Design the touch surface across the front of an indoor delivery robot, 100 a year. It fills an opening 460 mm wide and 112 high in a base whose front is bowed to a 760 mm radius, and it must move 14 mm straight back before the base itself is touched. Lengths count from the foremost point of that base, which is at its lower rim, and heights from the opening's middle. Two blocks, with pads 44 wide and 60 high, carry the part from inside, 85 to either side. At 54 mm below that middle, castor wheels sweep circles of 44 mm radius about axes 162 to either side and 96 behind. Knocks come at creeping speed, with under 1 J, anywhere on the face; one at an end also skews the part by up to 3.8 degrees.

To meet an obstacle first, the face stands 14 mm ahead of the base, exactly its travel, and follows the same 760 mm bow. At 456 × 108 mm over its rim, the band leaves a gap of about 2 mm at the ends of the opening. Its draft widens the gap above and below to about 3.4 mm at the middle.

It is a shallow tray, vacuum formed from ABS with a nominal 3 mm wall: one hollow tool suits 100 a year, and the plastic gives a little under a knock. The walls have 1.5 degrees of draft. Corners are rounded by 34 mm and long edges by 6 mm, which is kind to shins.

As formed, the bottom flange would run back into the castors' sweep when the band is pushed in. It and the top flange are routed to a lip that ends 22 mm behind the face, and to 14 mm along the ends. That clears the wheels by at least 10 mm at full stroke, or by nearly 5 mm if a knock at one end also skews the band, and still stiffens the face. The blocks are bonded to its inner face, so no screw shows.

CAD program (CadQuery, mm):

```python
"""Bumper band. Its z points forward from 55 mm behind the base's foremost point, and its y up from the opening's middle.
BAND_FRONT and BAND_BACK count from the robot's middle, 256 mm behind that foremost point."""

import math
import cadquery as cq

WALL = 3
RIM_GAP = 0.2
DRAFT = 1.5  # upright walls lean to leave their hollow tools
BASE_PLAN = (238, 256, 760, 48)  # half width, half depth, radius of the bowed ends, corner radius
BAND_H = 108
BAND_HW = 228
BAND_FRONT = 270
BAND_BACK = 201
BAND_CORNER, BAND_EDGE, BAND_LIP, BAND_END_LIP = 34, 6, 22, 14


def tan(angle):
    return math.tan(math.radians(angle))


def bowed_tray(half_width, half_height, deep, bow, corner, edge, inset, below):
    """A drafted tray with a bowed face, on its rim."""
    grow = below * tan(DRAFT) - inset
    bowed = (
        cq.Workplane("XZ", origin=(0, 0, deep - bow))
        .circle(bow - inset)
        .extrude(1.5 * half_height, both=True)
    )
    return (
        cq.Workplane("XY", origin=(0, 0, -below))
        .rect(2 * (half_width + grow), 2 * (half_height + grow))
        .extrude(below + deep + 1, taper=DRAFT)
        .intersect(bowed)
        .edges("|Y")
        .edges(">Z")
        .fillet(corner - inset)
        .faces("<Y or >Y")
        .edges()
        .filter(lambda e: e.Center().z > 0.01 - below)
        .fillet(edge - inset)
    )


def formed(body, wall=WALL, rim_gap=RIM_GAP):
    """The skin of a body, open at the back, where its rim is trimmed a little short."""
    trim = cq.Workplane("XY", origin=(0, 0, rim_gap)).rect(4 * BAND_HW, 4 * BAND_H).extrude(-20)
    return body().cut(body(wall, 5)).cut(trim)


def band_body(inset=0, below=0):
    return bowed_tray(BAND_HW, BAND_H / 2, BAND_FRONT - BAND_BACK, BASE_PLAN[2], BAND_CORNER, BAND_EDGE, inset, below)


def band_hollow():
    """What is trimmed from the bumper band's top and bottom flanges."""
    deep, bow = BAND_FRONT - BAND_BACK, BASE_PLAN[2]
    half_width = BAND_HW - BAND_END_LIP
    shoulder = deep - bow + math.sqrt((bow - BAND_LIP) ** 2 - half_width**2)
    return (
        cq.Workplane("XZ")
        .moveTo(-half_width, -20)
        .lineTo(half_width, -20)
        .lineTo(half_width, shoulder)
        .threePointArc((0, deep - BAND_LIP), (-half_width, shoulder))
        .close()
        .extrude(BAND_H, both=True)
        .edges("|Y")
        .edges(">Z")
        .fillet(BAND_CORNER - BAND_LIP)
    )


result = formed(band_body).cut(band_hollow())
```
